Four passes of a pipe mill need this driven shaft, which carries a forming roll on its free end; 80 a year.

Positions along the axis, from the roll's middle:
- roll: −46 to 46, bore 32, keyway 10 wide
- loose spacer: 46 to 134, bore 32.1
- two bearings 6207 (35 × 72 × 17), outer faces at 134 and 376
- loose spacer: 376 to 442, bore 32.1
- double chain sprocket: 442 to 512, bore 32, keyway 10 wide
- a ring nut M30 × 1.5, 12 wide, beyond roll and sprocket

Each nut clamps its row of parts against the bearing. Fitters change rolls on site, and bearings and drive must stay put while they do.

The shaft turns at 55 rpm for 2,000 hours a year. The roll is loaded with 500 N across the axis and takes about 33 N m. At the worst pass one chain pulls with 5.3 kN at 496, and another the opposite way with 4.8 kN at 458. All loads are estimates.

The chains load this shaft far more than the roll does. Beside the outer bearing they bend it with 5,300 × 120.5 − 4,800 × 82.5 = 243,000 N mm. The relief there leaves 31.4 mm, or 3,030 mm³, so the stress is 80 MPa. At the roll end, 500 N × 134.5 mm gives 22 MPa. C45 is enough for both.

The shaft is turned from bar, 590 mm long, and its seats are ground. It is 45 mm thick between the bearings, and the two shoulders take the clamping force of the nuts. From there it only steps down toward each end, so the roll slides off once one nut is undone.

The 32 mm seats run 0.5 mm in under the bearing rings. The spacers therefore press on the rings and not on a step of the shaft.

The stress reverses at every turn, so the reliefs at the two shoulders on the chain side are blended with R0.8. Those at the lightly loaded roll end are plain. The key seats are 5 mm deep, 32 mm long for the roll and 56 mm for the sprocket.

The model, in FreeCAD:

```python
"""Short lower shaft."""

import math

import FreeCAD as App
import Part
from FreeCAD import Vector

K5 = 0.011
SLIP = 0.02
UNDERCUT_W, UNDERCUT_DEPTH, THREAD_RELIEF = 3, 0.3, 1.15  # at ground shoulders, and where threads run out
BENDING_R = 0.8  # their blend where the chains bend the shaft
RISER_X = (130, 380)
MILL_BEARING = (35, 72, 17)
BEARING_LIP = 4
RING_X = (RISER_X[0] + BEARING_LIP, RISER_X[1] - BEARING_LIP)  # outer faces of a shaft's bearings
SHAFT_D, SEAT_D, SHAFT_THREAD, THREAD_L = 45, 32, 30, 16
SLIP_SEAT_D = SEAT_D - SLIP  # roll and sprocket slide on
KEY_W = 10
KEY_L = 32
KEY_SUNK = 5
NARROW_ROLL = 92
SPROCKET_X = 442
SPROCKET_W = 70
SPROCKET_MID = SPROCKET_X + SPROCKET_W / 2
X, Z = Vector(1, 0, 0), Vector(0, 0, 1)


def sketch_of(points, z=0):
    """A closed outline. (u, v) is a corner, (u, v, "arc") a point on an arc between its neighbours."""
    edges = []
    for k, p in enumerate(points):
        q, after = points[(k + 1) % len(points)], points[(k + 2) % len(points)]
        a, b, c = [Vector(n[0], n[1], z) for n in (p, q, after)]
        if q[-1] == "arc":
            edges.append(Part.Arc(a, b, c).toShape())
        elif p[-1] != "arc":
            edges.append(Part.LineSegment(a, b).toShape())
    return Part.Face(Part.Wire(edges))


def stepped(start, nose, middle_d, tail, end, lead=0.5, shoulders=0.5):
    """A solid shaft that steps up to middle_d and down again, chamfered by lead at its ends and by shoulders at each step."""
    first, last = nose[0][0] / 2, tail[-1][0] / 2
    line = [(start, 0), (start, first - lead), (start + lead, first)]
    for k, (d, here, depth, r) in enumerate(nose):
        b = (nose[k + 1][0] if k + 1 < len(nose) else middle_d) / 2
        line += undercut(d, here, -1, depth, r)
        line += [(here, b - shoulders), (here + shoulders, b)]
    for k, (d, here, depth, r) in enumerate(tail):
        a = (tail[k - 1][0] if k else middle_d) / 2
        line += [(here - shoulders, a), (here, a - shoulders)]
        line += reversed(undercut(d, here, 1, depth, r))
    line += [(end - lead, last), (end, last - lead), (end, 0)]
    return sketch_of(line).revolve(Vector(0, 0, 0), X, 360)


def undercut(d, shoulder, side, depth=UNDERCUT_DEPTH, r=0):
    """A groove in the diameter d, on one side (-1 or 1) of a shoulder, to which a radius r blends it."""
    floor, edge = d / 2 - depth, shoulder + side * (UNDERCUT_W + r)
    groove = [(edge, d / 2), (edge, floor)]
    if not r:
        return groove + [(shoulder, floor)]
    bulge = r * (1 - math.sqrt(0.5))
    return groove + [(shoulder + side * r, floor), (shoulder + side * bulge, floor + bulge, "arc"), (shoulder, floor + r)]


def slot(x, top, length, width, depth):
    """A round-ended keyway along X, sunk by depth from the height top."""
    r = width / 2
    a, b = x - length / 2, x + length / 2
    outline = [(a + r, -r), (b - r, -r), (b, 0, "arc"), (b - r, r), (a + r, r), (a, 0, "arc")]
    return sketch_of(outline, top - depth).extrude(Z * depth)


ROLL_KEY, SPROCKET_KEY = (0, SEAT_D, KEY_W, KEY_L), (SPROCKET_MID, SEAT_D, KEY_W, 56)
roll_w = NARROW_ROLL
drive_end = SPROCKET_X + SPROCKET_W
keys = (ROLL_KEY, SPROCKET_KEY)

bore, _, width = MILL_BEARING
# (diameter, its shoulder, depth of the undercut, its blend)
nose = [
    (SHAFT_THREAD, 1 - roll_w / 2, THREAD_RELIEF, 0),
    (SLIP_SEAT_D, RING_X[0] + 0.5, UNDERCUT_DEPTH, 0),
    (bore + K5, RING_X[0] + width, UNDERCUT_DEPTH, 0),
]
tail = [
    (bore + K5, RING_X[1] - width, UNDERCUT_DEPTH, BENDING_R),
    (SLIP_SEAT_D, RING_X[1] - 0.5, UNDERCUT_DEPTH, BENDING_R),
    (SHAFT_THREAD, drive_end - 0.5, THREAD_RELIEF, 0),
]

shaft = stepped(-roll_w / 2 - THREAD_L, nose, SHAFT_D, tail, drive_end + THREAD_L, 1.5, 0.5)
for x, d, key_width, length in keys:
    shaft = shaft.cut(slot(x, d / 2, length, key_width, KEY_SUNK))

result = shaft
Part.show(result)
```
